- Rear cover of the vacuum cabinet on a glass lifter; it is also part of the operator's panel.
- Datum: cabinet centre; x away from the mast, y down.
- Cabinet opening: 200 x 432 mm outside, four M5 nuts at (±80, ±205).
- Two vacuum gauges with 52 mm bodies at (0, -33) and (0, 34).
- One 22 mm release button at (74, 152).
- A radio handset with a magnet in its back is parked at (-30, 142).
- Leads to instruments above the cabinet pass at (-20, -180), in a grommet for a 20 mm hole. Service staff must be able to take the cover off without disconnecting them.
- Indoor use, some damp. 100 a year.

The handset's magnet decides the material: aluminium or plastic would not hold it. Steel DC01, 1.5 mm thick, does so through its powder coat, and it is stiff enough as a flat sheet on four screws. No folds are needed, so laser cutting is the only forming step.

The sheet is 200 x 430 mm, 2 mm shorter than the cabinet, with 3 mm corners. Screw holes are 5.5 mm. Gauges get 52.5 mm openings and the button 22.3 mm, so each body drops in and is held by its own ring nut.

The leads to the upper instruments would trap the cover if they ran through a closed hole. An 8 mm slot therefore leads from the 20 mm grommet hole up through the top edge, and the leads slip out through it as the cover comes away. The grommet is a closed ring, so it is pushed out of its hole first and stays on the leads.

The model, in build123d:

```python
"""Pump cover."""

from build123d import *

MAST_TOP = 928
SHEET = 1.5
CAB_W = 200
CAB_H = 432
CAB_Z = MAST_TOP - CAB_H / 2
COVER_SCREWS = [(x, s * (CAB_H / 2 - 11)) for x in (-80, 80) for s in (-1, 1)]
BUTTON_HOLE = 22.3
GAUGE_HOLE = 52.5
GROMMET_HOLE = 20
POD_CABLE_X, POD_CABLE_Z, LEAD_SLOT = -20, 892, 8  # the leads slip out by a slot, so the cover comes off without unwiring
RELEASE_AT = (74, 560)
RIGHT_CONTROLS = {"release 2": RELEASE_AT}
GAUGES_Z = (745, 678)
DOWN = (Align.CENTER, Align.CENTER, Align.MAX)


def holes(d, depth, *places):
    """Plain holes from each place down its z."""
    with Locations(*places):
        Cylinder(d / 2, depth, align=DOWN, mode=Mode.SUBTRACT)


openings = [(BUTTON_HOLE, p) for p in RIGHT_CONTROLS.values()] + [(GAUGE_HOLE, (0, z)) for z in GAUGES_Z]

with BuildPart() as plate:
    with BuildSketch():
        RectangleRounded(CAB_W, CAB_H - 2, 3)
    extrude(amount=SHEET)
    holes(5.5, SHEET, *[(x, y, SHEET) for x, y in COVER_SCREWS])
    for d, (x, z) in [(GROMMET_HOLE, (POD_CABLE_X, POD_CABLE_Z)), *openings]:
        holes(d, SHEET, (x, CAB_Z - z, SHEET))
    with Locations((POD_CABLE_X, CAB_Z - POD_CABLE_Z)):
        Box(LEAD_SLOT, MAST_TOP - POD_CABLE_Z, SHEET, align=(Align.CENTER, Align.MAX, Align.MIN), mode=Mode.SUBTRACT)

result = plate.part
```
